- Holds a brake pawl in the teeth of a tape reel, inside a cassette.
- Datum: the pawl's pivot axis; x right, y toward the door.
- Fits round a fixed post 3.2 mm across, in a gap 2.4 mm high between the pawl and a boss above.
- One end bears on the case's rear wall, at about y -5.
- The other presses a 1.2 mm peg of the pawl, centred at (-8.5, 1.2), toward the door.
- Torque: 1 to 2 N mm over the whole travel, as the recorder's pin must overcome two of these.
- The pawl turns 19 degrees against it at each loading.
- A mirrored pawl on the other side needs the same torque.
- 20 million a year.

A torsion spring round the post uses room that is already there. It is coiled from 0.3 mm hard stainless wire.

The coil's mean diameter is 4 mm, which leaves about 0.25 mm round the post. It has 4.47 turns at 0.35 mm pitch, so it stands 1.9 mm high over the wire in the 2.4 mm gap.

The legs bend too. They are 9.1 mm long to the wall and 8.1 mm to the peg, and count as (9.1 + 8.1)/(3π × 4) = 0.46 turn more, 4.93 in all. The rate is 190,000 × 0.3⁴/(64 × 4 × 4.93) = 1.22 N mm per radian. Fitted 60 degrees wound, it gives 1.3 N mm, and 1.7 N mm after the pawl's 19 degrees. Opening the pawl winds the coil tighter, the direction in which it was bent.

Both legs are straight and leave the coil as tangents. The model shows the spring as fitted, already 60 degrees wound. It must be coiled with 4.30 turns at 4.15 mm mean diameter, so that the peg's leg stands 60 degrees back when free. The peg holds its leg about 2 degrees further wound than the model's line, which hardly changes the torque. Turned over, the same spring fits the mirrored pawl.

The model, in CadQuery:

```python
"""Pawl spring."""

import math
import cadquery as cq

WALL = 1.5
RIB = 1.2
PAWL = (18, 6.5)
PAWL_KNEE = (9.5, 7.7)


def tangent(a, ra, b, rb):
    """Where a taut line leaves circle a and meets circle b; a radius is positive if the line goes round it anticlockwise."""
    a, b = cq.Vector(a), cq.Vector(b)
    span = b - a
    angle = math.atan2(span.y, span.x) - math.pi / 2 - math.asin((rb - ra) / span.Length)
    right = cq.Vector(math.cos(angle), math.sin(angle), 0)
    return a + right * ra, b + right * rb


class Torsion:
    """A wire spring: from the fixed leg's tip, anticlockwise round the coil, to the moving leg's tip. It sits wound up by preload degrees."""

    def __init__(self, wire, radius, turns, pitch, preload, fixed, moving):
        self.wire, self.radius, self.pitch, self.preload = wire, radius, pitch, preload
        self.start, self.enter = tangent(fixed, 0, (0, 0), radius)
        leave, end = tangent((0, 0), radius, moving, 0)
        self.angle = 360 * turns + math.degrees(math.atan2(leave.y, leave.x) - math.atan2(self.enter.y, self.enter.x)) % 360
        self.height = pitch * self.angle / 360
        rise = cq.Vector(0, 0, self.height)
        self.leave, self.end = leave + rise, end + rise


PAWL_SPRING = Torsion(
    0.3, 2, 4, 0.35, 60,
    (-8, WALL + 0.15 - PAWL[1]),
    (PAWL_KNEE[0] - PAWL[0] - RIB, PAWL_KNEE[1] - PAWL[1] - RIB / 2),
)
s = PAWL_SPRING

coil = (
    cq.Wire.makeHelix(s.pitch, s.height, s.radius)
    .rotate(cq.Vector(0, 0, 0), cq.Vector(0, 0, 1), math.degrees(math.atan2(s.enter.y, s.enter.x)))
    .Edges()[0]
)
enter, leave = coil.startPoint(), coil.endPoint()
start = enter - coil.tangentAt(0) * (s.enter - s.start).Length
end = leave + coil.tangentAt(1) * (s.end - s.leave).Length
path = cq.Wire.assembleEdges([cq.Edge.makeLine(start, enter), coil, cq.Edge.makeLine(leave, end)])

result = (
    cq.Workplane(cq.Plane(origin=start, normal=enter - start))
    .circle(s.wire / 2)
    .sweep(path, transition="transformed")
)
```
